- Output shaft of a vertical axis drive. It turns a belt pulley and carries a holding brake.
- Positions along the shaft, from the middle of the axis belt, in mm:
  - belt pulley hub: -20 to 10
  - bearings 6001 (12 x 28 x 8): -30 to -22 and -62 to -54
  - reduction wheel hub: -90 to -64
  - brake hub: -131 to -113
- All hubs have 12 mm bores with 4 mm keyways, and must slide on and off. A bracket closes the end at -134.
- Loads: 8 N m from the brake; 500 N sideways from the belt at 0.
- If this shaft breaks, the probe can fall.
- 60 a year.

The shaft is a safety part in reversed bending, so it is 42CrMo4. It is 141 mm long.

A 15 mm collar, 24 mm long, sits between the bearings and gives each a shoulder. The bearing seats are 12.01 mm for a light press. The ends are 11.98 mm, so hubs slide on, and the bearings pass over them to reach their seats.

Three keyseats, 4 x 16 mm, carry the torque. They leave a core of about 9.5 mm, on which 8 N m gives 48 MPa in shear. The belt bends the shaft most severely at the inner end of the pulley's keyseat: 500 N × 19 mm on that core is about 113 MPa. At the bearing it is 76 MPa on the full diameter.

The corners where the bearing seats meet the collar have a radius of 0.25 mm. At the one nearer the pulley the belt still gives 406 N × 28 mm, or 67 MPa, before the notch; a sharp corner multiplies that and can start a crack. The radius holds the multiple to about 2.3, or 154 MPa, well under the steel's fatigue limit; over 0.3 mm would keep the bearing off its shoulder.

It is turned from both ends. Both bearing seats are then ground in one holding so that they share an axis, with a wheel dressed to the corners' radius, and the shaft is blackened.

The model, in build123d:

```python
"""Brake shaft."""

from build123d import *

X, Y, Z = Vector(1, 0, 0), Vector(0, 1, 0), Vector(0, 0, 1)
LEAD_IN = 0.5
PRESS = 0.02
DRIVE_PLATE_Z = (-62, -50)
BEARING = (12, 28, 8)
HOUSING_TOP = -22
SHAFT_COLLAR = 15
SHAFT_CORNER = 0.25  # between seat and collar; a 6001 clears 0.3
SHAFT_TOP = 10
BRAKE_SHAFT_END = -131
KEY_W = 4
KEY_L = 16
KEY_FLOOR = 3.5
KEY_Z = (-11, -80, -121)


def frame(at, z, x=None):
    """A place whose z, and x if given, point the ways named."""
    return Location(Plane(origin=at, z_dir=z, x_dir=x if x is not None else Y if abs(z.X) > 0.9 else X))


KEY_SEATS = [frame((KEY_FLOOR, 0, z), X, Z) for z in KEY_Z]
CUT = Mode.SUBTRACT
ACROSS = {"X": (Plane.YZ, X), "Y": (Plane.XZ, Y), "Z": (Plane.XY, Z)}


def outline(axis, at, corners):
    """A sketch square to an axis. A corner is (u, v), or (u, v, radius)."""
    plane, way = ACROSS[axis]
    with BuildSketch(Plane(way * at, plane.x_dir, plane.z_dir)) as sketch:
        Polygon(*[c[:2] for c in corners], align=None)
        for u, v, *radius in corners:
            if radius and radius[0] > 0:
                fillet(sketch.vertices().sort_by_distance((u, v, 0))[0], radius[0])
    return sketch.sketch


def turned(corners, mode=Mode.ADD):
    """A profile of (radius, z) corners, revolved about z."""
    revolve(outline("Y", 0, corners), Axis.Z, mode=mode)


def slots(length, width, span, places):
    with BuildSketch(*[Plane(p * Pos(0, 0, span[0])) for p in places]) as sketch:
        SlotOverall(length, width)
    extrude(sketch.sketch, span[1] - span[0], mode=CUT)


def shaft_profile(end):
    """From an end, where a hub slides on, over the bearing's m5 seat to the collar."""
    way, face = (1, HOUSING_TOP) if end > 0 else (-1, DRIVE_PLATE_Z[0])
    r, seat, shoulder = (BEARING[0] - PRESS) / 2, (BEARING[0] + PRESS / 2) / 2, face - way * BEARING[2]
    return [(r - LEAD_IN, end), (r, end - way * LEAD_IN), (r, face + way), (seat, face), (seat, shoulder, SHAFT_CORNER), (SHAFT_COLLAR / 2, shoulder)]


end = BRAKE_SHAFT_END
keys = KEY_SEATS

with BuildPart() as shaft:
    turned([(0, end), *shaft_profile(end), *reversed(shaft_profile(SHAFT_TOP)), (0, SHAFT_TOP)])
    slots(KEY_L, KEY_W, (0, KEY_W), keys)

result = shaft.part
```
